The left landing leg of a spraying drone hangs from the frame by a two-part rail; this is the outer half, and its partner meets it at the leg's plane, which leans 14 degrees inward. In that plane, from the top end of the front tube (x aft, y up), the front tube runs down and forward at 11.5 degrees from y; the rear tube starts at (268.7, −10) and runs down and aft at 34.5 degrees. Both tubes are 35 mm across, with 5.5 mm cross holes 24 and 76 mm from their ends. Two level 10 mm pins cross the plane at (39.3, 40.8) and (174.3, 40.8), in pockets whose upright outer wall stands 14.5 mm outboard there and whose mouth is 32 mm wide. The rear pin carries up to 2 kN, and the front one is pushed up with 0.9 kN; 20,000 a year, in pesticide mist.

Two angled tube seats and two level eyes in one piece call for a casting, and the volume pays for a die: A380, powder-coated.

The half is a shallow tray, 15 mm deep and 44 mm high with 3 mm walls, that ties both tube seats together. Each seat holds its tube over 96 mm, so the two bolts stand well apart and resist twisting. The casting stands 0.25 mm back from the leg's plane; the bolts therefore squeeze the tubes before the halves can touch.

Two tabs rise to the pins. Their outer faces are upright although the rail leans, and stop 0.2 mm short of the pocket's wall, so the leg can hardly rock. They narrow from about 32 to 18 mm and are cored out below the eyes to avoid thick metal. The eyes are cast small, then milled out level and reamed to 10 mm. Even if the rear tab took all 2 kN, the pressure over its 14 mm would be about 14 MPa. The tray's top wall alone would not bear that load, though: the upright face leaves the tab only 6 mm thick at its root, on the wall's open edge, and the pull acts at least 6 mm from the tray's floor. 2 kN × 6 mm over some 45 mm of a wall 2.6 mm thick would give about 240 MPa, and A380 yields at about 160 MPa. Two 3 mm ribs behind each tab, 24 mm apart, therefore run from the tray's top wall to its bottom wall and join its floor. With 45 mm of that floor they have a section modulus of about 320 mm³. An upright pull through the middle of the eye passes 13 mm from the middle of this section: 2 kN × 13 mm / 320 mm³ and 10 MPa of tension make about 90 MPa. The tab's own root is then the most stressed: 2 kN × 4.7 mm / 87 mm³ and 14 MPa of tension make about 120 MPa, still under the yield.

The model, in CadQuery:

```python
"""Rail half A. The left leg's outer half.

z = 0 is the leg's plane, with x aft, y up the plane and z outboard. The front tube's top end lies at (-204.3, 660)."""

import math
import cadquery as cq

X = cq.Vector(1, 0, 0)
Z = cq.Vector(0, 0, 1)
BOTH = (1, -1)
CLEARANCE = {3: 3.4, 4: 4.5, 5: 5.5, 6: 6.6, 8: 9}
DRILL_POINT = 118


def sin(degrees):
    return math.sin(math.radians(degrees))


def cos(degrees):
    return math.cos(math.radians(degrees))


def tan(degrees):
    return math.tan(math.radians(degrees))


ARM_Z = 705
FRONT_X, REAR_X, BEAM_Y = -220, 25, 175  # middles of the beams
BEAM_W = 40
MID_X = (FRONT_X + REAR_X) / 2
HANGER_X = 67.5
HANGER_PIN_Z = -25
HANGER_POCKET = 27
THUMB_PIN_D = 10
TAB_W = (32, 18)
TAB_RIB = 12  # from a tab's middle to each of the two ribs behind it
TAB_PLAY = 0.2
LEG_D = 35
LEG_LEAN = 14
TRACK = 754
FRONT_RAKE, REAR_RAKE = 11.5, 34.5
BAR_AT = {"front": (-256, 394), "rear": (283, 322)}
LEG_TOP = {"front": 660, "rear": 650}
LEG_UP = {"front": cq.Vector(sin(FRONT_RAKE), cos(FRONT_RAKE), 0), "rear": cq.Vector(-sin(REAR_RAKE), cos(REAR_RAKE), 0)}
RAIL_S, RAIL_DEEP, RAIL_WALL, LEG_SOCKET_L, LEG_BOLTS, LEG_BOSS_Z = (622, 666), 15, 3, 96, (24, 76), 23
RAIL_GAP = 0.25  # each half stands back so far, so that the bolts squeeze the legs


def outline(points, r=0):
    """A polygon; a third number at a point is that corner's radius, r that of the others."""
    corners = [cq.Vector(p[0], p[1], 0) for p in points]
    face = cq.Face.makeFromWires(cq.Wire.makePolygon(corners, close=True))
    for p, corner in zip(points, corners):
        radius = p[2] if len(p) > 2 else r
        if radius:
            nearest = min(face.Vertices(), key=lambda v: (v.Center() - corner).Length)
            face = face.fillet2D(radius, [nearest])
    return face.outerWire()


def prism(outlines, height, slope):
    """The outlines at z = 0, extruded upward; they narrow on the way by the draft angle."""
    return cq.Workplane("XY").newObject(outlines).toPending().extrude(height, taper=slope)


def spun(profile, origin, along, across):
    """The outline (radius, height), revolved about a direction through the origin."""
    plane = cq.Plane(origin, across, across.cross(along))
    return cq.Workplane(plane).polyline(profile).close().revolve(360, (0, 0, 0), (0, 1, 0))


def on_leg(end, s):
    x, z = BAR_AT[end]
    start = cq.Vector(x, z / cos(LEG_LEAN), 0)
    return start + LEG_UP[end] * ((s - start.y) / LEG_UP[end].y)


def on_leg_end(profile, end):
    """A profile revolved about a leg, with its heights measured down from the leg's top."""
    up = LEG_UP[end]
    return spun(profile, on_leg(end, LEG_TOP[end]), up * -1, Z.cross(up))


leg_bolts = [(on_leg(end, top) - LEG_UP[end] * d).toTuple()[:2] for end, top in LEG_TOP.items() for d in LEG_BOLTS]

# The upright faces of the tabs, at their pins. A pair of tabs fills a hanger's pocket.
pin_z = ARM_Z + HANGER_PIN_Z
to_beam = TRACK / 2 - pin_z * tan(LEG_LEAN) - BEAM_Y - BEAM_W / 2
level = cq.Vector(0, -sin(LEG_LEAN), cos(LEG_LEAN))
reach = HANGER_POCKET - to_beam - TAB_PLAY
tab_faces = [cq.Vector(MID_X + s * HANGER_X, pin_z / cos(LEG_LEAN), 0) + level * reach for s in BOTH]
eyes = [(face - level * 7).toTuple()[:2] for face in tab_faces]

low, high = RAIL_S
root, eye = (w / 2 for w in TAB_W)
deep = 2 * RAIL_DEEP


def span(inset, fore, aft, r=3):
    corners = (("front", fore, low + inset), ("rear", aft, low + inset), ("rear", aft, high - inset), ("front", fore, high - inset))
    return outline([(on_leg(end, s).x + shift, s) for end, shift, s in corners], r)


def both_sides(x, half):
    return outline([(x + a, *rest) for a, *rest in half] + [(x - a, *rest) for a, *rest in half[::-1]])


def under_face(wall):
    plane = cq.Plane(tab_faces[0], X, level)
    return cq.Workplane(plane).workplane(offset=-wall).rect(900, 400).extrude(wall - 100)


# Two halves clamp the tops of a leg frame; their tabs go up into the hangers.
part = prism([span(0, -6, 6)], RAIL_DEEP, 4)
tabs = [both_sides(x, [(root, high - RAIL_WALL), (eye, y - 6, 20), (eye, y + 11, eye - 0.5)]) for x, y in eyes]
part = part.union(prism(tabs, deep, 2).intersect(under_face(0)))
r = LEG_D / 2
for end in LEG_TOP:
    part = part.union(
        on_leg_end([(0, -5), (r + 1, -3), (r + 3.5, 1), (r + 3.5, LEG_SOCKET_L - 2), (r, LEG_SOCKET_L), (0, LEG_SOCKET_L)], end)
    )
part = part.cut(cq.Workplane("XY").box(2000, 2000, 100, centered=(True, True, False)).translate((0, 0, RAIL_GAP - 100)))
part = part.union(
    cq.Workplane("XY", origin=(0, 0, 10)).pushPoints(leg_bolts).circle(13 / 2).extrude(LEG_BOSS_Z - 10, taper=3)
)

tray_deep = RAIL_DEEP - RAIL_WALL
socket = (
    cq.Workplane(cq.Plane(on_leg("rear", LEG_TOP["rear"]) - LEG_UP["rear"] * 50, cq.Vector(cos(REAR_RAKE), sin(REAR_RAKE), 0), Z))
    .placeSketch(cq.Sketch().rect(LEG_D + 6, 107).vertices().fillet(2))
    .extrude(tray_deep, taper=-2)
)
# Ribs behind the tabs lead their pull from the tray's top wall into its floor
ribs = (
    cq.Workplane("XY")
    .pushPoints([(x + s * TAB_RIB, (low + high) / 2) for x, _ in eyes for s in BOTH])
    .rect(RAIL_WALL, high - low)
    .extrude(tray_deep, taper=-2)
)
part = part.cut(prism([span(RAIL_WALL, 21, 2.5)], tray_deep, 2).cut(socket).cut(ribs))

# The tabs are cored out below their eyes
hollows = [both_sides(x, [(root - 4.5, high + 1, 2), (eye - 3, y - 9, 2)]) for x, y in eyes]
part = part.cut(prism(hollows, deep - 4, 2).intersect(under_face(4)))
part = part.cut(cq.Workplane("XY").pushPoints(eyes).circle(5.4 / 2).extrude(2 * RAIL_DEEP, taper=-1))

for end in LEG_TOP:
    part = part.cut(on_leg_end([(0, -1.5), (r, 0), (r, LEG_SOCKET_L + 20), (0, LEG_SOCKET_L + 22)], end))
part = part.cut(
    cq.Workplane("XY", origin=(0, 0, 17)).pushPoints(leg_bolts).circle(CLEARANCE[5] / 2).extrude(LEG_BOSS_Z - 17, taper=-2)
)

# Reamed holes for the thumb pins, each ending in the drill's point
pin_r = THUMB_PIN_D / 2
for face in tab_faces:
    part = part.cut(spun([(0, 0), (pin_r, 0), (pin_r, 19), (0, 19 + pin_r / tan(DRILL_POINT / 2))], face, level * -1, X))

result = part
```
